Two jaws swing towards each other to hold a small object in a toy gripper. Each carries a flat pad plate at its end.

Datum: the jaw's pivot, with the pads parallel; "out" is away from the gripper's middle, which lies 8 mm inward.

- Pivot pin: 4.75 mm. The jaw turns on it through 46 degrees.
- Elbow pin: 4.75 mm, 28 mm out and 11 mm ahead, turning in the jaw. A link pushes on it with up to 18 N.
- Pad plate: 3 mm thick, its back 10 mm out, reaching from 61 to 110 mm ahead. Its slot takes a tenon 12 mm long, from 78.5 to 90.5 mm ahead, which must not stand proud of the front.
- Force at the pad: 2.5 N.
- Room in height: 3.3 mm, between deck and links.
- 40,000 a year, one shape for left and right.

With 3.3 mm of height, the jaw is 3 mm plywood and slides with 0.3 mm to spare. It is routed as a flat outline, and turned over it becomes the other hand.

The arm sweeps outward in a curve from the pivot to the pad, which leaves an open space between the jaws behind the pads. It is about 12.5 mm wide at its narrowest. There, 50 mm from the pad's middle, 2.5 N gives 125 / 78 = 1.6 N/mm². Four rounded teeth stand 1.8 mm proud of the inner edge.

Pivot and elbow holes are 5.0 mm, for free running, with 4.5 mm of wood round them.

The pad plate seats on a straight shoulder 32 mm long, which keeps it square. The tenon is 2.8 mm high for a 3 mm plate, so it stays below the face. Its roots are relieved along its own sides, where the pad plate hides them.

The part in FreeCAD (millimetres):

```python
"""Jaw. The pivot is at (PIN_X, JAW_PIVOT_Y), not at the origin; x runs out from the gripper's middle, and ahead is -y."""

import FreeCAD as App
import Part
from FreeCAD import Vector
from math import asin, atan2, cos, hypot, pi, radians, sin

PLY = 3
INSIDE_R = 0.8
RUN_HOLE = 5
PLAY = 0.2  # the tenon stops this far short of the pad plate's front
PIN_X = 8
JAW_PIVOT_Y = -78
OVAL_R = 7
ELBOW = (36, -89)
PAD_X = 18
PAD_FRONT = -188
PAD_SLOT_FROM = 19.5
JAW_TENON_L = 12
JAW_TIP, JAW_HEEL = -178, -146
JAW_BITE = (-8, -113, -41)
JAW_INSIDE = [(PIN_X, JAW_PIVOT_Y, OVAL_R), (19, -104.5, -13), JAW_BITE, (PAD_X, JAW_HEEL, 0)]
JAW_OUTSIDE = [(PAD_X, JAW_TIP, 0), (25, JAW_TIP + 1.5, 1.5), (74.5, -162.5, -42), (-9, -113, 54.5), (*ELBOW, 7)]
TOOTH_R, TOOTH_SINK, TOOTH_FIRST, TOOTH_PITCH, TOOTH_COUNT = 2.6, 0.8, 15, 18, 4


def outline(circles):
    """Edges that run anticlockwise round circles (x, y, r), from the first to the last, with straight tangents between them.
    A positive r is a round, a negative one a hollow, 0 a corner."""

    def point(circle, heading):
        x, y, r = circle
        return Vector(x + r * sin(heading), y - r * cos(heading), 0)

    headings = []
    for (x0, y0, r0), (x1, y1, r1) in zip(circles, circles[1:]):
        headings.append(atan2(y1 - y0, x1 - x0) - asin((r1 - r0) / hypot(x1 - x0, y1 - y0)))
    edges = []
    for i, heading in enumerate(headings):
        circle = circles[i + 1]
        end = point(circle, heading)
        edges.append(Part.LineSegment(point(circles[i], heading), end).toShape())
        if circle[2] != 0 and i + 1 < len(headings):
            onward = headings[i + 1]
            # a round turns left, a hollow turns right
            turn = (onward - heading) % (2 * pi)
            if circle[2] < 0:
                turn -= 2 * pi
            edges.append(Part.Arc(end, point(circle, heading + turn / 2), point(circle, onward)).toShape())
    return edges


def line(start, end):
    return Part.LineSegment(Vector(*start, 0), Vector(*end, 0)).toShape()


def relief(x, y, way):
    """Room for the cutter at a tenon's root (x, y): a half circle along the tenon, so its mortise hides it.
    It bulges into the tenon, way +1 or -1 along y."""
    return Part.Arc(
        Vector(x, y, 0),
        Vector(x - INSIDE_R, y + way * INSIDE_R, 0),
        Vector(x - 2 * INSIDE_R, y, 0),
    ).toShape()


front = PAD_FRONT + PAD_SLOT_FROM
rear, tip = front + JAW_TENON_L, PAD_X - PLY + PLAY
bite_x, bite_y, bite_r = JAW_BITE

tenon = [
    line((PAD_X, JAW_HEEL), (PAD_X, rear)),
    relief(PAD_X, rear, -1),
    line((PAD_X - 2 * INSIDE_R, rear), (tip, rear)),
    line((tip, rear), (tip, front)),
    line((tip, front), (PAD_X - 2 * INSIDE_R, front)),
    relief(PAD_X, front, 1),
    line((PAD_X, front), (PAD_X, JAW_TIP)),
]
profile = Part.Wire(outline(JAW_OUTSIDE + JAW_INSIDE) + tenon)
jaw = Part.Face(profile).extrude(Vector(0, 0, PLY))

teeth = []
for i in range(TOOTH_COUNT):
    angle = radians(TOOTH_FIRST - i * TOOTH_PITCH)
    r = TOOTH_SINK - bite_r
    teeth.append(Part.makeCylinder(TOOTH_R, PLY, Vector(bite_x + r * cos(angle), bite_y + r * sin(angle), 0)))
jaw = jaw.multiFuse(teeth).removeSplitter()

for x, y in [(PIN_X, JAW_PIVOT_Y), ELBOW]:
    jaw = jaw.cut(Part.makeCylinder(RUN_HOLE / 2, PLY + 2, Vector(x, y, -1)))

result = jaw
Part.show(result)
```
